- Far shell of a toy's gearbox; the gears must stay visible.
- Datum: output shaft axis; x back, y up, z toward the other shell, which it meets at z 1 (mm).
- Motor at x −26.2, y 5.3: 20.1 across, 15.1 over flats, tail at z −22.2 with a 10 mm boss. Terminals on the −x flat.
- Gear pin 2 × 22 at x −13, y 3.5, ending at z −6.7; its gear bears at z −0.5.
- Shaft bearing: eyelet 4 across, from z −18 to −10.5, pushed in from outside. A gear hub bears at z −10.4.
- Largest gear round the shaft: radius 11.3.
- Other shell: sockets 4.5 across and 1.4 deep at x −22, y −8.5 and at x 6.2, y 13.8, each with a 2.2 × 9.5 screw driven through this shell.
- Frame: seats for 2.6 screws above at x −6.2, y 21, z −18.5, and at x −38.8, y 15.4, z 1. During assembly another frame's 7.4 mm slot rests round the eyelet, z −16.7 to −18.
- Stall torque 0.18 N m, taken off by two chains on sprockets of 11 mm pitch radius; the front one runs to the frame's axle at x −84.2, y 17. 20,000 yearly.

Visible gears ask for a clear plastic, and polycarbonate is the tough one. Injection moulding forms every seat in one shot, which fixes the distances between motor, pin and shaft.

Walls are 1.5 mm, 1.2 between motor and gears, and about 1 round the screws' wells. If the gear room ended on a flat plane at the motor, the corners above and below it would stay solid, about 4 mm thick, where polycarbonate sinks or holds voids. So the room follows the pocket's round sides too, 1.2 mm outside them, and stops short of the points where the mould's core would thin to a knife edge. The thickest spots left, there and at the screws, are about 3 mm, twice the wall: a slight sink may still show, but clear of the gears.

The motor's pocket tapers with the draft to 0.2 mm of play a side at its floor, where a 10.1 hole centres the tail boss. A slot 10 wide along the flat lets the terminals and leads out.

The pin sits in a 2.04 bore with a straight land at its end, on a boss that also stops its gear. The eyelet presses into a 3.98 seat inside a trunnion 7.2 across, which carries the other frame during assembly.

An ear with an open slot meets the upper seat. Half a tongue, split on the joint, meets the front one. They stand 32.6 mm apart, so the stall torque by itself loads the tongue with 182 / 32.6 = 5.6 N. The chains pull on the shaft as well: if the front one takes all the torque, its lower run pulls with 182 / 11 = 16.5 N, 30 mm below the upper seat, and the tongue bears 16.5 × 30 / 32.6 = 15 N. That is still light, and it presses the tongue up against its seat. Two hollow spigots, 4.4 across, line up the other shell and pass its screws.

CAD program (CadQuery, mm):

```python
"""Gear case."""

from math import cos, radians, sin, sqrt, tan
import cadquery as cq

DRAFT, PIN_DRAFT = 1, 0.6
SLOPE = tan(radians(DRAFT))
WALL = 1.8
RIB = 1.2
LEAD_IN = 0.3
PLAY = 0.2
SOCKET_LAND = 2.8
AXLE_SPAN = 85.9  # from the output shaft to the frame's front axle
RAIL_TOP = 6
DECK_UNDER = RAIL_TOP - WALL
MID_Z = -17
MID_X = sqrt(AXLE_SPAN**2 - MID_Z**2)
POST_X = 78
POST_Y = 18.5
POST_D = 6
LONG_EYE = (21.3, 23.8)
TRUNNION_D, TRUNNION_Y = 7.2, 18  # on the gear case
EYELET_D = 4
EYELET_LENGTH = 7.5
EYELET_SEAT = 3.98
MODULE = 0.5
OUTPUT_MODULE = 0.6
PINION_TEETH = 10
COMPOUND_TEETH = (43, 10)
THIRD_TEETH = (37, 9)
OUTPUT_TEETH = 36
COMPOUND_FACES, IDLER_FACES, THIRD_FACES = (1.8, 3.3), (1.8, 3.9), (2.4, 5.8)  # wheel, pinion
OUTPUT_FACE = 5
OUTPUT_HUB = 9.9
END_PLAY = 0.1
FIRST_Y, IDLER_Y = -13, EYELET_LENGTH - TRUNNION_Y + END_PLAY
THIRD_Y, OUTPUT_Y = FIRST_Y + sum(COMPOUND_FACES) + END_PLAY, IDLER_Y + sum(IDLER_FACES) + END_PLAY
PIN_LENGTH = 22
PIN_Y = -15.3
PIN_SEAT = 2.04
PIN_BOSS = 4.2
PIN_ANGLE, MOTOR_ANGLE = 165, 172


def polar(r, angle, centre=(0, 0)):
    return centre[0] + r * cos(radians(angle)), centre[1] + r * sin(radians(angle))


PIN_AT = polar(OUTPUT_MODULE * (THIRD_TEETH[1] + OUTPUT_TEETH) / 2, PIN_ANGLE)
MOTOR_AT = polar(MODULE * (PINION_TEETH + COMPOUND_TEETH[0]) / 2, MOTOR_ANGLE, PIN_AT)
MOTOR_D = 20.1
MOTOR_FLATS = 15.1
MOTOR_LENGTH = 25
MOTOR_TAIL = (10, 2.3)
MOTOR_Y = -2.8
POCKET_PLAY = 0.45
POCKET_SLOT = 10
CASE_Y, CASE_SPLIT, CASE_WALL = 15, -1, 1.5
CASE_TOP, CASE_BOTTOM, CASE_R, CASE_STEP_X, CASE_CORNER_X = 17.5, -12, 13.5, -26.5, 9
CASE_SCREWS = [(-22, -8.5), (6.2, 13.8)]
CASE_BOSS, CASE_SPIGOT, CASE_WELL, CASE_GRIP = 6.4, 4.4, 4.5, 2.5
EAR_X, EAR_TOP, EAR_WIDTH, EAR_THICK, EAR_Y = POST_X - MID_X, DECK_UNDER - MID_Z, 8.4, 2.2, LONG_EYE[0] - PLAY
EAR_DRAFT = 0.5
TONGUE_X, TONGUE_TOP, TONGUE_WIDTH = 45.4, -1.6, 12  # its place is taken from the frame's front axle
CASE_SCREW = (2.2, 9.5)
MOUNT_SCREW = (2.6, 8)
SIDES = (-1, 1)

SPLIT = -CASE_SPLIT  # the shells' own z at their joint
THRUST_Z = -OUTPUT_Y - OUTPUT_FACE - OUTPUT_HUB - END_PLAY  # where the output gear's hub bears
PIN_THRUST_Z = -THIRD_Y - sum(THIRD_FACES) - END_PLAY  # and the third gear's pinion
MOTOR_TAIL_Z = -MOTOR_Y - MOTOR_LENGTH


def level(z):
    return cq.Workplane("XY", origin=(0, 0, z))


def oblong(x0, x1, y0, y1, radius=0):
    """A rectangular wire, with its corners rounded."""
    wire = cq.Wire.makePolygon([cq.Vector(x0, y0), cq.Vector(x1, y0), cq.Vector(x1, y1), cq.Vector(x0, y1)], close=True)
    return wire.fillet2D(radius, wire.Vertices()) if radius else wire


def disc(d, z=0, at=(0, 0)):
    return cq.Workplane("XY", origin=(at[0], at[1], z)).circle(d / 2)


def drafted(wire, depth, draft):
    """A solid from the joint down, narrower by the draft toward its end and with its corners kept sharp."""
    end = wire.offset2D(-depth * tan(radians(draft)), "intersection")[0]
    start = wire.translate(cq.Vector(0, 0, SPLIT))
    return cq.Workplane(obj=cq.Solid.makeLoft([start, end.translate(cq.Vector(0, 0, SPLIT - depth))], True))


def cored(d, mouth, end, at=(0, 0)):
    """The room that a drafted core pin leaves from its mouth to its end; d is its size halfway."""
    length = abs(end - mouth)
    change = length * tan(radians(PIN_DRAFT)) / 2
    return cq.Workplane(obj=cq.Solid.makeCone(
        d / 2 + change, d / 2 - change, length, cq.Vector(at[0], at[1], mouth), cq.Vector(0, 0, 1 if end > mouth else -1)
    ))


def turned(points, at=(0, 0)):
    """A solid of revolution about an upright axis, from its radii and heights."""
    return cq.Workplane("XZ", origin=(at[0], at[1], 0)).polyline(points).close().revolve(360, (0, 0), (0, 1))


def round_seat(d, mouth, end, at=(0, 0)):
    """The room of a seat for a pin or an eyelet: a lead-in, a drafted throat and a straight land at its end."""
    r, way = d / 2, 1 if end > mouth else -1
    wide = r + (abs(end - mouth) - SOCKET_LAND - LEAD_IN) * tan(radians(PIN_DRAFT))
    return turned([(0, mouth), (wide + LEAD_IN, mouth), (wide, mouth + way * LEAD_IN), (r, end - way * SOCKET_LAND), (r, end), (0, end)], at)


def motor_outline(grow):
    return (
        cq.Sketch()
        .push([MOTOR_AT])
        .circle(MOTOR_D / 2 + grow)
        .rect(MOTOR_FLATS + 2 * grow, 2 * MOTOR_D, mode="i")
        .reset()
    )


def case_outline(inset):
    """The case seen from the side, beside the motor: its outside, or with inset the room within."""
    hump = (EAR_X - EAR_WIDTH / 2 + inset, EAR_X + EAR_WIDTH / 2 - inset)
    left = MOTOR_AT[0] if inset else CASE_STEP_X
    points = [
        (left, CASE_BOTTOM + inset),
        (0, CASE_BOTTOM + inset),
        polar(CASE_R - inset, 12),
        (CASE_CORNER_X - inset, CASE_TOP - inset),
        (hump[1], CASE_TOP - inset),
        (hump[1], EAR_TOP - inset),
        (hump[0], EAR_TOP - inset),
        (hump[0], CASE_TOP - inset),
        (left, CASE_TOP - inset),
    ]
    side = cq.Sketch().circle(CASE_R - inset).polygon(points + points[:1]).clean()
    if inset:  # solid corners for the screws
        for (x, y), way in zip(CASE_SCREWS, SIDES):
            x, y = x + way * CASE_BOSS / 2, y + way * CASE_BOSS / 2
            side = side.face(oblong(x - CASE_BOSS, x + CASE_BOSS, y - CASE_BOSS, y + CASE_BOSS, CASE_BOSS / 2), mode="s")
    return side.clean()


def case_ear():
    """An ear under the frame with an open slot for its screw."""
    lean = tan(radians(EAR_DRAFT))
    start, end = CASE_WALL - CASE_Y, -EAR_Y
    top = lambda z: EAR_TOP - abs(z - SPLIT) * lean
    under = lambda z: top(-POST_Y) - EAR_THICK + (abs(z) - POST_Y) * lean
    half = EAR_WIDTH / 2 - 0.1
    plan = (
        cq.Workplane("XZ", origin=(EAR_X, 0, 0))
        .polyline([(-half, SPLIT), (half, SPLIT), (half - 0.6, end), (0.6 - half, end)])
        .close()
        .extrude(-30)
    )
    width = MOUNT_SCREW[0] + PLAY
    slot = cq.Workplane("XZ", origin=(EAR_X, 0, -POST_Y - 3)).slot2D(6 + width, width, 90).extrude(-30)
    return (
        cq.Workplane("YZ", origin=(EAR_X, 0, 0))
        .polyline([(top(SPLIT), SPLIT), (top(end), end), (under(end), end), (under(start), start), (EAR_TOP - 1, start), (EAR_TOP - 1, SPLIT)])
        .close()
        .extrude(EAR_WIDTH, both=True)
        .intersect(plan)
        .cut(slot)
    )


def case_tongue():
    """Half of the third mounting point, which keeps the ears from twisting; its hole lies on the shells' joint."""
    x, top = TONGUE_X - MID_X, TONGUE_TOP - MID_Z
    hole = cq.Workplane("XZ", origin=(x, top, SPLIT)).circle((MOUNT_SCREW[0] + PLAY) / 2).extrude(EAR_THICK + 1, both=True)
    plan = oblong(x - POST_D / 2 - 0.5, MOTOR_AT[0] - MOTOR_FLATS / 2 + 2, top - EAR_THICK, top, 0.4)
    return drafted(plan, TONGUE_WIDTH / 2, EAR_DRAFT).cut(hole)


def trunnion():
    """The boss on a shell's outside that takes an eyelet, and on which the other frame rests while it is fitted."""
    r, face, end = TRUNNION_D / 2, -CASE_Y, -TRUNNION_Y
    return turned([(0, face), (r, face), (r - 0.03, end + LEAD_IN), (r - 0.03 - LEAD_IN, end), (0, end)])


def lead_slot():
    """The room along the motor's front flat that passes its terminals and leads."""
    half, deep = POCKET_SLOT / 2, SPLIT - MOTOR_TAIL_Z
    wide = half + deep * SLOPE
    return (
        cq.Workplane("YZ", origin=(MOTOR_AT[0], MOTOR_AT[1], 0))
        .polyline([(-wide, SPLIT), (-half, MOTOR_TAIL_Z), (half, MOTOR_TAIL_Z), (wide, SPLIT)])
        .close()
        .extrude(-2 * MOTOR_D)
    )


def make_gear_case():
    depth, floor, tail = CASE_Y + SPLIT, CASE_WALL - CASE_Y, MOTOR_TAIL_Z
    case = drafted(case_outline(0).wires().val(), depth, DRAFT).union(case_tongue())

    # pocket for the motor, with a slot for its leads and a hole that centres its tail boss
    case = case.union(drafted(motor_outline(CASE_WALL + POCKET_PLAY).wires().val(), SPLIT - tail + CASE_WALL, PIN_DRAFT))
    case = case.cut(drafted(motor_outline(POCKET_PLAY).wires().val(), SPLIT - tail, PIN_DRAFT))

    # room for the gears, behind the pocket's wall
    room = (
        level(SPLIT)
        .placeSketch(case_outline(CASE_WALL))
        .extrude(depth - CASE_WALL, taper=DRAFT)
        .mirror("XY", (0, 0, SPLIT))
    )
    # it ends blunt above and below the motor, so that the mould's core has no knife edges
    room = room.intersect(drafted(oblong(MOTOR_AT[0] + MOTOR_FLATS / 2 - 1, 2 * CASE_R, -30, 30), depth, PIN_DRAFT))
    # the pocket's wall, on its round sides too; it thickens toward the floor
    pocket_wall = (
        level(-CASE_Y)
        .placeSketch(motor_outline(POCKET_PLAY + RIB + depth * tan(radians(PIN_DRAFT))))
        .extrude(depth, taper=PIN_DRAFT)
    )
    case = case.cut(room.cut(pocket_wall))
    case = case.cut(lead_slot())
    case = case.cut(disc(MOTOR_TAIL[0] + 0.1, tail, MOTOR_AT).extrude(-CASE_WALL))

    # bosses for the gear pin and the output shaft
    rise = PIN_THRUST_Z - floor
    case = case.union(disc(PIN_BOSS + 2 * rise * SLOPE, floor, PIN_AT).extrude(rise, taper=DRAFT))
    thin = 1 - (rise - 1) * SLOPE
    web = (
        cq.Workplane("YZ", origin=(PIN_AT[0] - 4.5, PIN_AT[1], floor))
        .polyline([(-1, 0), (1, 0), (thin, rise - 1), (-thin, rise - 1)])
        .close()
        .extrude(3)
    )
    case = case.union(web)
    pin_end = -PIN_Y - PIN_LENGTH
    case = case.cut(round_seat(PIN_SEAT, PIN_THRUST_Z, pin_end, PIN_AT))
    case = case.cut(disc(2.4, -CASE_Y, PIN_AT).extrude(CASE_Y + pin_end - CASE_WALL, taper=DRAFT))
    case = case.union(disc(TRUNNION_D, floor).extrude(THRUST_Z - floor, taper=DRAFT))
    case = case.union(case_ear()).union(trunnion())
    case = case.cut(round_seat(EYELET_SEAT, -TRUNNION_Y, floor))
    case = case.cut(cored(EYELET_D + 0.1, THRUST_Z, floor))
    for at in CASE_SCREWS:
        case = case.union(disc(CASE_SPIGOT, SPLIT, at).extrude(1.2, taper=3))
        case = case.cut(cored(CASE_SCREW[0] + 0.12, SPLIT - CASE_GRIP, SPLIT + 1.2, at))
        case = case.cut(disc(CASE_WELL + 0.1, -CASE_Y, at).extrude(depth - CASE_GRIP, taper=PIN_DRAFT))
    return case


result = make_gear_case()
```
